A plunger pump for epoxy needs a screwed closure that also holds its sleeve down. From the pump's top face, the body has an M36 x 1.5 thread 10 mm deep, then a 34.5 mm bore down to 14 mm, and a 32 mm bore below that. The sleeve, 32 mm outside, has its upper end 28 mm down. A ground 22 mm plunger strokes through the closure up to 31 mm at 78 mm/s. A U-cup seal, 22 x 28 x 5 mm, must sit right above the sleeve, and a 28 x 2 mm O-ring seals the bore. On one of the pumps a spring of 30 mm outside diameter stands on top, so nothing may rise above the face. The relief valve opens at 45 bar; the body is rated for 51. Make 120 a year.

The plunger rubs where it leaves the pump, so the gland is phosphor bronze and guides it in a 22.06 mm bore, 22.5 mm long. Below that a 28 mm recess, 5.5 mm deep, takes the U-cup with half a millimetre to spare, so the gland presses on the sleeve and not on the seal.

At 51 bar the ring between plunger and bore pushes up with 2.2 kN. Nine millimetres of M36 thread carry that at under 10 MPa in shear. Below the thread comes a 34.2 mm neck, 4 mm long, which stays clear of the pump's 34.5 mm bore. From there down the gland is 31.92 mm, with a groove 28.8 mm across that squeezes the 2 mm ring by a fifth.

Turning does thread, groove and bores in one chucking, which keeps the guide in line with the thread. The top is flush with the pump, so there is no hexagon; two blind 2.5 mm holes take a pin spanner instead.

The model, in build123d:

```python
"""Pump gland, built upward from the middle of its lower end, which stands on the sleeve; its top at z = 28 is flush with the pump's top face, from which SLEEVE_Z counts."""

import math
from build123d import *

Z = Vector(0, 0, 1)
CUT = Mode.SUBTRACT
EDGE = 0.4
PLUNGER_D = 22
SLEEVE_Z = (-48, -28)
ROD_SEAL = (PLUNGER_D, 28, 5)
PUMP_GLAND = [(31.92, 7.3), (28.8, 2.7), (31.92, 5), (34.2, 4), (36, 9)], [(ROD_SEAL[1], ROD_SEAL[2] + 0.5), (PLUNGER_D + 0.06, -SLEEVE_Z[1] - ROD_SEAL[2] - 0.5)]


def place(origin, z=Z, x=None):
    return Location(Plane(origin, x_dir=x, z_dir=z))


def both(size):
    return -size / 2, size / 2


def rod(d, length, start=(0, 0, 0), way=Z, mode=Mode.ADD):
    with Locations(place(start, way)):
        Cylinder(d / 2, length, align=(Align.CENTER, Align.CENTER, Align.MIN), mode=mode)


def hole(d, depth, start=(0, 0, 0), way=Z):
    rod(d, depth, start, way, CUT)


def drilled(d, depth, start, way):
    """A blind hole with the drill's point."""
    hole(d, depth, start, way)
    with Locations(place(Vector(start) + way * depth, way)):
        Cone(d / 2, 0, 0.3 * d, align=(Align.CENTER, Align.CENTER, Align.MIN), mode=CUT)


def span(turned):
    return sum(step[-1] for step in turned[0])


def contour(steps, inside=False):
    """(radius, z) along a stack of diameters. Ends and shoulders get a lead-in; the flanks of grooves stay square."""
    z, points, sign = 0, [], -1 if inside else 1
    ends = [(s[0], s[-2]) for s in steps]
    groove = [0 < k < len(steps) - 1 and steps[k][-1] <= 3 and sign * ends[k - 1][1] > sign * ends[k][0] < sign * ends[k + 1][0] for k in range(len(steps))]
    for k, (first, last) in enumerate(ends):
        for d, at, way, j in ((first, z, 1, k - 1), (last, z + steps[k][-1], -1, k + 1)):
            proud = not 0 <= j < len(steps) or sign * (d - ends[j][way > 0]) > 2.4 * EDGE and not groove[j] and ends[j][0] > 0
            lead = [(d / 2 - sign * EDGE, at), (d / 2, at + way * EDGE)][::way] if proud and d and first == last else [(d / 2, at)]
            points += [p for p in lead if not points or math.dist(p, points[-1]) > 1e-6]
        z += steps[k][-1]
    return points


def turn(turned, mode=Mode.ADD):
    outside, inside = turned
    with BuildSketch(Plane.XZ) as half:
        Polygon(*contour(outside), *(contour(inside, True) or [(0, 0), (0, span(turned))])[::-1], align=None)
    revolve(half.sketch, Axis.Z, mode=mode)


with BuildPart() as gland:
    turn(PUMP_GLAND)
    for x in both(28.5):  # for a pin spanner
        drilled(2.5, 4, (x, 0, span(PUMP_GLAND)), -Z)

result = gland.part
```
